Behind the plastic front of a drive caddy, a screen must keep radio noise in while 0.7 l/s of air passes; no air hole may exceed 6 mm across. Its rear face is the datum, with positions from the drive's middle and the tray's underside. Three 2.2 screws clamp it to the front at (-23.4, 5), (48, 7.5) and (48, 14.8). Two light rods, 2.6 high, pass at its left edge, between -52.9 and -51, 7.9 and 12.1 up. Spring contact strips are welded behind it and arch forward over its top, 26.8 up, and its left side, at -53.9. The top strip has eleven fingers at 8.3 pitch centred at -4.7, the side strip five at 3.5 centred 12 up; every other finger hooks round an edge, 16.3 and 13.5 forward of the datum. A handle's hinge swings in the front right corner, from 43 rightwards, and comes within 3.7 of the datum. We need 300,000 a year.

The screen has to conduct, take spot welds and be mostly holes, so it is 0.6 galvanised steel from a progressive die.

Hexagons 4.3 across flats, 4.9 across their rounded corners, stay under the 6 mm limit. On a 5 mm pitch they leave 74% open, where round holes of the same width would leave 67%. The webs are only 0.7 wide, little more than the sheet's thickness, so the die pierces the field over several stations. The field has about 670 mm² open, which gives 1.0 m/s at 0.7 l/s. One hexagon is left out beside the left screw.

Flanges run forward at the top, bottom and left; the top and left ones carry the contact strips. Their edges are notched 1.1 deep at every other finger, so that the hooks can pass round. Each light rod gets its own close window, 3.0 high. At the right, top and bottom flanges are cut back on a slant to clear the hinge.

CAD program (FreeCAD, mm):

```python
"""Shield."""

from math import cos, dist, radians, sin
import FreeCAD as App
import Part
from FreeCAD import Vector

TRAY_T, LINER_T, BEND_R = 0.5, 0.2, 0.6
DRIVE_LOW = TRAY_T + LINER_T
DRIVE_H = 26.1
SHEET_T = 0.6
SIDE_X = 53.9
SHIELD_TOP, BODY_X = DRIVE_LOW + DRIVE_H, 53.3  # the shield covers the tallest drive
HEX_AF, HEX_PITCH, HEX_COLUMNS, HEX_ROWS = 4.3, 5, 11, 4
COLLAR_Y, TOP_FLANGE_Y, SIDE_FLANGE_Y = -15, -16.3, -13.5
FLANGE_Y, FLANGE_X, NOTCH = COLLAR_Y + 0.3, (-50.4, 43), 1.1
HINGE_SCREWS = [(48, 7.5), (48, 14.8)]  # behind the handle's hinge
SCREWS = [(-23.4, 5), *HINGE_SCREWS]
SCREW_D = 2.2
TOP_FINGERS, SIDE_FINGERS = (11, 8.3), (5, 3.5)  # count and pitch
TOP_STRIP_X, SIDE_STRIP_Z = -4.7, 12
SLIT_W = 0.6
PIPE_H = 2.6
PIPE_WINDOW = 3.6
LAMP_ZS = (7.9, 12.1)
PLAY = 0.2
MID_Z = 13
VENT_X = 2.7

X, Y, Z = Vector(1, 0, 0), Vector(0, 1, 0), Vector(0, 0, 1)


def prism(points, direction):
    return Part.Face(Part.makePolygon(points + points[:1])).extrude(direction)


def fillet_along(solid, axis, radius):
    """Fillet all edges parallel to the axis."""
    edges = [e for e in solid.Edges if abs(e.tangentAt(e.FirstParameter).dot(axis)) > 0.999]
    return solid.makeFillet(radius, edges)


def fillet_at(solid, middles, radius):
    """Fillet the edges that have these midpoints."""
    edges = [
        e for e in solid.Edges
        if any(e.CenterOfMass.distanceToPoint(p) < 1e-3 for p in middles)
    ]
    return solid.makeFillet(radius, edges)


def honeycomb(depth):
    cells = []
    for i in range(HEX_COLUMNS):
        x = VENT_X + (i - HEX_COLUMNS // 2) * HEX_PITCH * cos(radians(30))
        rows = HEX_ROWS + i % 2
        cells += [(x, MID_Z + (j - (rows - 1) / 2) * HEX_PITCH) for j in range(rows)]
    # The cell next to the left screw is left out
    cells.remove(min(cells, key=lambda cell: dist(cell, SCREWS[0])))
    field_h = (HEX_ROWS - 1) * HEX_PITCH + HEX_AF
    field = Part.makeBox(2 * SIDE_X, depth, field_h, Vector(-SIDE_X, -depth, MID_Z - field_h / 2))
    r = HEX_AF / cos(radians(30)) / 2
    holes = []
    for x, z in cells:
        corners = [
            Vector(x + r * cos(radians(a)), 0, z + r * sin(radians(a)))
            for a in range(0, 360, 60)
        ]
        hole = prism(corners, Vector(0, -depth, 0)).common(field)
        holes.append(fillet_along(hole, Y, 0.3))
    return holes


corner = SHEET_T + BEND_R
left = FLANGE_X[0]

# Front with the top and bottom flanges
shield = prism(
    [Vector(left, y, z) for y, z in [
        (TOP_FLANGE_Y, SHIELD_TOP),
        (0, SHIELD_TOP),
        (0, TRAY_T),
        (FLANGE_Y, TRAY_T),
        (FLANGE_Y, TRAY_T + SHEET_T),
        (-SHEET_T, TRAY_T + SHEET_T),
        (-SHEET_T, SHIELD_TOP - SHEET_T),
        (TOP_FLANGE_Y, SHIELD_TOP - SHEET_T),
    ]],
    Vector(BODY_X - left, 0, 0),
)
mid_x = (left + BODY_X) / 2
shield = fillet_at(
    shield,
    [Vector(mid_x, -SHEET_T, z) for z in (TRAY_T + SHEET_T, SHIELD_TOP - SHEET_T)],
    BEND_R,
)
shield = fillet_at(shield, [Vector(mid_x, 0, z) for z in (TRAY_T, SHIELD_TOP)], corner)

# Side flange
side_h = SIDE_FINGERS[0] * SIDE_FINGERS[1]
side = prism(
    [Vector(x, y, SIDE_STRIP_Z - side_h / 2) for x, y in [
        (left, 0),
        (-SIDE_X, 0),
        (-SIDE_X, SIDE_FLANGE_Y),
        (-SIDE_X + SHEET_T, SIDE_FLANGE_Y),
        (-SIDE_X + SHEET_T, -SHEET_T),
        (left, -SHEET_T),
    ]],
    Vector(0, 0, side_h),
)
side = fillet_at(side, [Vector(-SIDE_X + SHEET_T, -SHEET_T, SIDE_STRIP_Z)], BEND_R)
side = fillet_at(side, [Vector(-SIDE_X, 0, SIDE_STRIP_Z)], corner)
shield = shield.fuse(side).removeSplitter()

# The top and bottom flanges are cut back round the handle's hinge
ears = prism(
    [Vector(x, y, 0) for x, y in [
        (FLANGE_X[1], -20), (60, -20), (60, -3.1), (48, -3.1), (FLANGE_X[1], -9.4),
    ]],
    Vector(0, 0, SHIELD_TOP),
)
shield = shield.cut(fillet_along(ears, Z, 0.5))

# The flanges' edges are notched for the hook of every other finger
count, pitch = TOP_FINGERS
notches = (count + 1) // 2
width = pitch + SLIT_W
for i in range(notches):
    x = TOP_STRIP_X + (i - (notches - 1) / 2) * 2 * pitch
    notch = Part.makeBox(
        width, 2 * NOTCH, SHEET_T,
        Vector(x - width / 2, TOP_FLANGE_Y - NOTCH, SHIELD_TOP - SHEET_T),
    )
    shield = shield.cut(fillet_along(notch, Z, 0.3))
count, pitch = SIDE_FINGERS
notches = (count + 1) // 2
width = pitch + SLIT_W
for i in range(notches):
    z = SIDE_STRIP_Z + (i - (notches - 1) / 2) * 2 * pitch
    notch = Part.makeBox(
        SHEET_T, 2 * NOTCH, width,
        Vector(-SIDE_X, SIDE_FLANGE_Y - NOTCH, z - width / 2),
    )
    shield = shield.cut(fillet_along(notch, X, 0.3))

# A close window for each light pipe
depth = corner + 0.6
window_h = PIPE_H + 2 * PLAY
windows = [
    fillet_along(
        Part.makeBox(
            2 * PIPE_WINDOW, depth, window_h,
            Vector(-SIDE_X - PIPE_WINDOW, -depth, z - window_h / 2),
        ),
        Y,
        0.3,
    )
    for z in LAMP_ZS
]
screw_holes = [
    Part.makeCylinder(SCREW_D / 2 + PLAY, SHEET_T, Vector(x, 0, z), Vector(0, -1, 0))
    for x, z in SCREWS
]
for hole in honeycomb(depth) + windows + screw_holes:
    shield = shield.cut(hole)

result = shield.removeSplitter()
Part.show(result)
```
